In a machine that sticks thinned wafers to tape, a heated aluminium chuck floats on three springs in a table. Inside each spring, a guide holds the chuck sideways and stops its rise. Depths below are measured along the guide's axis, down from the chuck's underside at rest.

- Table: its underside lies at 15 mm. A 12.4 mm hole runs from 10 to 15 mm, with the spring's pocket above it.
- Spring: 13 mm inside, standing on the ledge at 10 mm.
- Chuck: an M5 thread on the axis, 10 mm above its underside.
- Motion: the chuck sinks 0.8 mm and returns. The three springs push it up with 60 N more than its weight.
- Heat: the axes lie 135 mm from the chuck's middle, and the chuck warms from 20 to 80 °C.
- Room: under the table, a wall stands 9 mm from one axis.
- Clean room: nothing may flake off.
- 60 pieces a year.

The guide has to be a pin, a stop and a spacer at once, so I make it a flanged sleeve, turned in one piece from stainless steel 304. It rubs in the table's hole, and bare stainless has no coating to wear off in a clean room.

- **Body, 12 mm across.** The 12.4 mm hole leaves 0.2 mm all round. The hot chuck moves each guide outward by 135 x 60 x 0.000023 = 0.19 mm, which leaves only 0.01 mm. The bore has 0.25 mm of play around its screw, so a sleeve that is clamped off centre can jam. With the chuck cold and centred, each sleeve must therefore be pushed toward the chuck's middle while its screw is tightened, with a strip of 0.1 mm film between it and the side of its hole. Then the chuck is pressed down, and the strips are drawn out over the flanges. That leaves 0.1 mm on the inner side when the chuck is cold, and 0.4 - 0.1 - 0.19 = 0.11 mm on the outer side when it is hot. The spring keeps 0.5 mm of play around the body.
- **Body, 15 mm long.** This sets the rest height: the flange meets the table's underside just as the chuck reaches its place.
- **Flange, 17 mm across and 2 thick.** It overlaps the hole by 2.3 mm all round and takes 60 / 3 = 20 N. The body can shift 0.2 mm in its hole, so the flange stays 9 - 8.5 - 0.2 = 0.3 mm clear of the wall.
- **Bore, 5.5 mm.** An M5 screw goes up through it and clamps the sleeve to the chuck.

CAD program (build123d, mm):

```python
"""Chuck guide."""

import math
from functools import cache
from typing import NamedTuple
from build123d import *

Z = Vector(0, 0, 1)
HERE = Location()
CLEARANCE = {3: 3.4, 4: 4.5, 5: 5.5, 6: 6.6, 8: 9}
CAP, BUTTON, GRUB, EARTHING = "ISO4762", "ISO7380", "ISO4026", "earthing screw with captive toothed lock washer"
RETAINING = "bearing retaining screw with locking patch, flat head 19.5,"
SCREW_LENGTHS = {  # the lengths that are kept in stock
    CAP: {3: (8,), 4: (8, 16, 60), 5: (8, 16, 20, 35, 70, 110), 6: (25,), 8: (20,)},
    BUTTON: {4: (8,)},
    RETAINING: {8: (10,)},
    GRUB: {5: (5,)},
    EARTHING: {5: (8,)},
}
SCREW_NAMES = {CAP: "Cap screw", BUTTON: "Button screw", GRUB: "Set screw", EARTHING: "Earth screw", RETAINING: "Retaining screw"}


class Screws(NamedTuple):
    """A set of like screws. The points lie on the joint face, way is where the shanks point, grip is what they clamp."""

    kind: str
    d: int
    length: int
    grip: float
    seats: tuple
    size = property(lambda s: f"M{s.d}x{s.length}")
    name = property(lambda s: f"{SCREW_NAMES[s.kind]} {s.size}")

    def on(self, *places):
        return self._replace(seats=tuple(place * seat for place in places for seat in self.seats))


def circle(d, count, z, start=45):
    turns = [math.radians(start + 360 * k / count) for k in range(count)]
    return [(d / 2 * math.cos(t), d / 2 * math.sin(t), z) for t in turns]


def facing(at, z_way, x_way=None):
    return Location(Plane(origin=at, z_dir=z_way, x_dir=x_way))


def screws(d, way, points, grip, bite=None, kind=CAP):
    length = next(n for n in SCREW_LENGTHS[kind][d] if n >= grip + (bite or 1.25 * d))
    return Screws(kind, d, length, grip, tuple(facing(point, way) for point in points))


CHUCK_SEAT = 10
CHUCK_BOLTS, CHUCK_FLOOR = 270, 15
CHUCK_SCREWS = screws(5, Z, circle(CHUCK_BOLTS, 3, CHUCK_SEAT, 0), CHUCK_SEAT + CHUCK_FLOOR, 8)
CHUCK_GUIDE_D = 12
CHUCK_GUIDE_FLANGE = 2


def revolved(profile, each=(HERE,), mode=Mode.ADD):
    """A profile of (radius, z) turned about z."""
    with BuildPart(mode=Mode.PRIVATE) as feature:
        with BuildSketch(Plane.XZ):
            with BuildLine():
                Polyline(*profile, close=True)
            make_face()
        revolve(axis=Axis.Z)
    with Locations(*each):
        add(feature.part, mode=mode)


def turned(start, *steps, hole=0, edge=0.5, each=(HERE,)):
    """Steps of (diameter, z at its end) from z = start, with both ends chamfered."""
    outside, z = [], start
    for d, end in steps:
        outside += [(d / 2, z), (d / 2, end)]
        z = end
    (r0, _), (r1, _) = outside[0], outside[-1]
    if edge:
        outside = [(r0 - edge, start), (r0, start + edge), *outside[1:-1], (r1, z - edge), (r1 - edge, z)]
    revolved([(hole / 2, start), *outside, (hole / 2, z)], each)


@cache
def make_chuck_guide():
    with BuildPart() as part:
        turned(-CHUCK_FLOOR - CHUCK_GUIDE_FLANGE, (17, -CHUCK_FLOOR), (CHUCK_GUIDE_D, 0), hole=CLEARANCE[CHUCK_SCREWS.d], edge=0.3)
    return part.part


result = make_chuck_guide()
```
